Behind a motor's angle sensor a lock nut spins at up to 4,000 rpm, among loose leads. It needs a guard that comes off for adjustment.

- Datum: the flat face of the sensor's boss, 74 mm across, and the shaft's axis.
- Nut: 16 mm across flats, 18.5 mm across corners; the shaft's end stands 17 mm out of the face.
- The sensor's rotor is 32 mm across and stands 2 mm out.
- The sensor's 4 mm cable leaves the face 23.5 mm from the axis, midway between the thread at 90° and a clamp beside it, so 30° from each.
- Three M4 threads on a 62 mm circle, at 90° and every 120°, are free for the guard. Three 16 mm clamps sit midway between them.
- A cover lies 21.5 mm from the face.
- About 105 °C; no load but the leads' push.
- 2,000 a year.

A closed cup does the job in one piece, and glass-filled polyamide is stiff enough at 105 °C with 2 mm walls. It is injection-moulded in a plain two-plate mould, with 2° of draft and no slides.

The cup is 20 mm high, 18 mm inside, so it clears the shaft's end by 1 mm and the cover by 1.5 mm. At its foot it is 42 mm outside and 38 mm inside. The sensor's rotor turns within it, and the cable, whose near side is 21.5 mm from the axis, passes outside with 0.5 mm to spare.

Three ears, 10 mm wide and 2 mm thick, reach out to the M4 screws through 4.5 mm holes. They lie between the clamps, so the sensor can be adjusted and clamped first and the guard added afterwards. The top edge is rounded by 3 mm, so that leads slide over it.

The model, in CadQuery:

```python
"""Resolver shield. A cup that keeps the leads off the turning nut; z = 0 is its foot."""

import math
import cadquery as cq

CORE_DRAFT = 2
CLEARANCE = {4: 4.5, 5: 5.5, 6: 6.6, 8: 9}
RESOLVER_PCD = 62
SMALL_SCREW = 4
SHIELD_D, SHIELD_H, SHIELD_T, SHIELD_EAR_W = 42, 20, 2, 10


def polar(radius, degrees):
    return radius * math.cos(math.radians(degrees)), radius * math.sin(math.radians(degrees))


def on_circle(diameter, count, start=0):
    return [polar(diameter / 2, start + 360 * k / count) for k in range(count)]


SHIELD_SCREWS = on_circle(RESOLVER_PCD, 3, 90)

shield = (
    cq.Workplane("XY")
    .circle(SHIELD_D / 2)
    .extrude(SHIELD_H, taper=CORE_DRAFT)
    .faces(">Z")
    .edges()
    .fillet(1.5 * SHIELD_T)
)

ear = (
    cq.Workplane("XY")
    .center(0, RESOLVER_PCD / 4)
    .slot2D(RESOLVER_PCD / 2 + SHIELD_EAR_W, SHIELD_EAR_W, 90)
    .extrude(SHIELD_T)
)
for k in range(len(SHIELD_SCREWS)):
    shield = shield.union(ear.rotate((0, 0, 0), (0, 0, 1), 360 * k / len(SHIELD_SCREWS)))

cavity = (
    cq.Workplane("XY")
    .circle(SHIELD_D / 2 - SHIELD_T)
    .extrude(SHIELD_H - SHIELD_T, taper=CORE_DRAFT)
    .faces(">Z")
    .edges()
    .fillet(0.5 * SHIELD_T)
)
screw_holes = (
    cq.Workplane("XY")
    .pushPoints(SHIELD_SCREWS)
    .circle(CLEARANCE[SMALL_SCREW] / 2)
    .extrude(SHIELD_T)
)

result = shield.cut(cavity).cut(screw_holes)
```
